Rotor housing for the small direct-drive motors that steady a drone's camera. It carries the magnets, turns the shaft and is itself gripped by the part it moves.

Datum: the motor's mounting face, z along the shaft.

- The magnet ring is 18.36 mm outside, from z = 3.5 to 8.1 mm, and needs a magnetic return path round it.
- The motor's fixed flange, 20 mm across, ends at z = 3.0.
- The shaft is stainless steel 303, 4 mm across with a 2.8 mm bore for the wires, and ends at z = 11. A 5 mm spacer on it ends at z = 8.5 and must be backed.
- The driven part has a 20.04 mm bore with a shoulder at z = 10, open inside 18.6 mm. Beyond it is a hollow 3.5 mm deep, where wires leave the shaft and bend aside.
- Peak torque 21 mN m. On one axis most of the 140 g camera unit hangs from the joint with the shaft.
- 90,000 a year.

The magnets need steel round them, and the bore, magnet seat and outside must share an axis or the camera wobbles. I turn the bell from free-cutting steel in one chucking, which suits this bar-sized round part, and blacken it with a film too thin to upset the fits.

The outside is 20 mm, to bed in the driven part's bore with 0.02 mm all round for retaining compound. The magnet bore is 18.4 mm, which leaves a 0.8 mm wall. The rim starts at z = 3.4, clear of the fixed flange by 0.4 mm, and the 1.5 mm floor starts at 8.5, where it backs the spacer.

That floor alone is a short hold on a 4 mm shaft that carries the camera's weight. A hub, 7 mm across, adds 1 mm on the back, so the 3.992 mm press bore is 2.5 mm long and keeps the bell square. The hub stays small and low so the wires can bend under it.

The press has to be light. On a shaft with a 0.6 mm wall, 0.03 mm would mean about 370 MPa between floor and shaft, where the grip is stiffest, and 1,450 MPa at the shaft's inside, where cold-drawn 303 yields at some 400. So the bore is held between 3.992 and 3.997 mm, measured after blackening, and I ask the shaft's designer to have the shaft ground to between 3.995 and 4 mm. The press is then 0.008 mm at most, which keeps the shaft just under 400 MPa. Retaining compound goes in the joint too, for pairs that come out with no press: on 31 mm², at 10 MPa, it holds about 310 N, and the camera unit weighs 1.4 N.

The model, in CadQuery:

```python
"""Gimbal bell."""

import cadquery as cq

PRESS = 0.008  # at most: the blackened bore is 3.992 to 3.997, the shaft 3.995 to 4
G_MOTOR_D = 20
G_MOTOR_H = 10
G_BELL_Z = 3.4
G_BELL_BORE = 18.4
G_BELL_FLOOR = 8.5
G_SHAFT_D = 4
G_HUB_D, G_HUB_END = 7, G_MOTOR_H + 1  # the bell's hub, which holds it square on its shaft

G_BELL_PROFILE = [(G_BELL_BORE / 2 + 0.2, G_BELL_Z), (G_MOTOR_D / 2, G_BELL_Z), (G_MOTOR_D / 2, G_MOTOR_H - 0.3), (G_MOTOR_D / 2 - 0.3, G_MOTOR_H),
                  (G_HUB_D / 2, G_MOTOR_H), (G_HUB_D / 2, G_HUB_END), ((G_SHAFT_D - PRESS) / 2, G_HUB_END),
                  ((G_SHAFT_D - PRESS) / 2, G_BELL_FLOOR), (G_BELL_BORE / 2, G_BELL_FLOOR), (G_BELL_BORE / 2, G_BELL_Z + 0.2)]


def make_gimbal_bell():
    return cq.Workplane("XZ").polyline(G_BELL_PROFILE).close().revolve(360, (0, 0), (0, 1))


result = make_gimbal_bell()
```
